- Covers the opening through which a belt drive in a robot's forearm is fitted and tensioned.
- Datum: x 0 at the rear screw pair, z 0 on the forearm's centre line; mm.
- Opening: x 6 to 136, z −45 to 30, corners about R8.
- M4 threads at (0, 22), (0, −26), (142, 28) and (142, −36).
- Flat milled pad round it: x −9 to 151, z −53 to 41, its rear corners cut off at a slant.
- Highest part inside ends 8 below the pad.
- Must show a label of 50 × 20.
- IP40; dust, light spatter; painted with the arm. No load but a hand.
- 1,000 a year; tools for pieces under a kilo are fine.

Nothing pokes out of the opening, so the cover can be shallow: 6 mm high with 2.5 mm walls. At 1,000 a year a small injection mould pays its way in shape. Sunk screw wells, sloped sides and a raised label field all come out of one shot of ABS, which also takes the arm's paint.

The rim lies on the pad all round, from x −7 to 149 and z −52 to 40, and follows the slanted rear corners. It reaches 13 mm past the opening at both ends, where the screws sit. Each M4 head bears on a 2.5 mm floor at the bottom of its well.

The sides lean 10°, so the cover leaves the mould freely. A passing clamp can still catch on it: the sides are a steep 6 mm step, though rounded 3.5 mm at the top. The screws are M4 with button heads, 2.2 mm high and 7.6 mm across, which end 1.3 mm below the top; cap heads, 4 mm high in wells 3.5 mm deep, would stand 0.5 mm out and catch too. The label field stands 1.5 mm proud and is just over 53 × 23 mm on top. Its corners are rounded to 2.7 mm there, so the label lies wholly on it even if its own corners are square; on a field of 51 × 21 mm with 4.7 mm corners, they would hang over by 1 mm. The gate is on the outer edge of the front end, on a small upright land, so its stub can't hold the rim off the pad.

CAD program (CadQuery, mm):

```python
"""Forearm cover. The solid lies with its rim on z = 0, outside up; its x is the brief's plus 290, and its y is the brief's z with the sign reversed."""

import cadquery as cq

CLEAR = 4.5  # ISO 273 clearance hole, M4
HEAD = 7  # ISO 4762 head, M4
DRAFT = 10
COVER_WALL, COVER_FLOOR = 2.5, 2.5  # mouldings, and their floor under a screw
GATE_W, GATE_H = 8, 1.5  # a cover that seats all round is gated on its side, where the vestige stands free
SCREWS = [(290, -22), (290, 26), (432, -28), (432, 36)]
FOREARM_COVER_EDGE = [(283, -30), (320, -40), (439, -38), (439, 50), (320, 52), (283, 40)]
FOREARM_COVER_ROUNDS = {283: 10, 320: 40, 439: 12}  # corner radii by x
FOREARM_COVER_H = 6
LABEL_W, LABEL_D, LABEL_R = 56, 26, 4  # its top carries a 50 x 20 label, even one with square corners


def outline(inset):
    """The cover's edge with rounded corners, drawn in on all sides."""
    wire = cq.Wire.makePolygon([cq.Vector(x, y, 0) for x, y in FOREARM_COVER_EDGE], close=True)
    for x, r in FOREARM_COVER_ROUNDS.items():
        wire = wire.fillet2D(r, [v for v in wire.Vertices() if abs(v.X - x) < 1e-6])
    return wire.offset2D(-inset)[0] if inset else wire


def skin(wall):
    """The drafted lid with its raised label field, drawn in by the wall."""
    lid = (
        cq.Workplane("XY")
        .add(outline(wall))
        .toPending()
        .extrude(FOREARM_COVER_H - wall, taper=DRAFT)
        .faces(">Z")
        .edges()
        .fillet(3.5 - wall)
    )
    label = cq.Sketch().rect(LABEL_W - 2 * wall, LABEL_D - 2 * wall).vertices().fillet(LABEL_R - wall)
    field = (
        cq.Workplane("XY", origin=(345, 10, 0))
        .placeSketch(label)
        .extrude(FOREARM_COVER_H + 1.5 - wall, taper=DRAFT)
    )
    return lid.union(field)


def cones(r1, r2, height, z):
    """A cone at each screw."""
    cone = cq.Solid.makeCone(r1, r2, height)
    return cq.Workplane("XY", origin=(0, 0, z)).pushPoints(SCREWS).eachpoint(lambda loc: cone.moved(loc), True)


def wells(wall, floor):
    """The drafted wells in which a cover's screws sit."""
    r = HEAD / 2 + 0.8 + wall  # leaves 0.5 all round an M4 button head, 7.6 across
    height = FOREARM_COVER_H + 3
    return cones(r, r + 0.04 * height, height, floor)


outside = (
    skin(0)
    .cut(wells(0, COVER_FLOOR))
    .cut(cones(CLEAR / 2, CLEAR / 2 + 0.1, COVER_FLOOR, 0))
)

# the room inside, less the screws' bosses
room = skin(COVER_WALL).cut(wells(COVER_WALL - 0.5, -1))
room = cq.Workplane(obj=max(room.solids().vals(), key=lambda s: s.Volume()))

# the small upright face in a drafted wall at which the gate is cut off
gate_land = cq.Workplane("XY", origin=(438, 4, 0)).box(1, GATE_W, GATE_H, centered=(False, True, False))

result = outside.union(gate_land).cut(room)
```
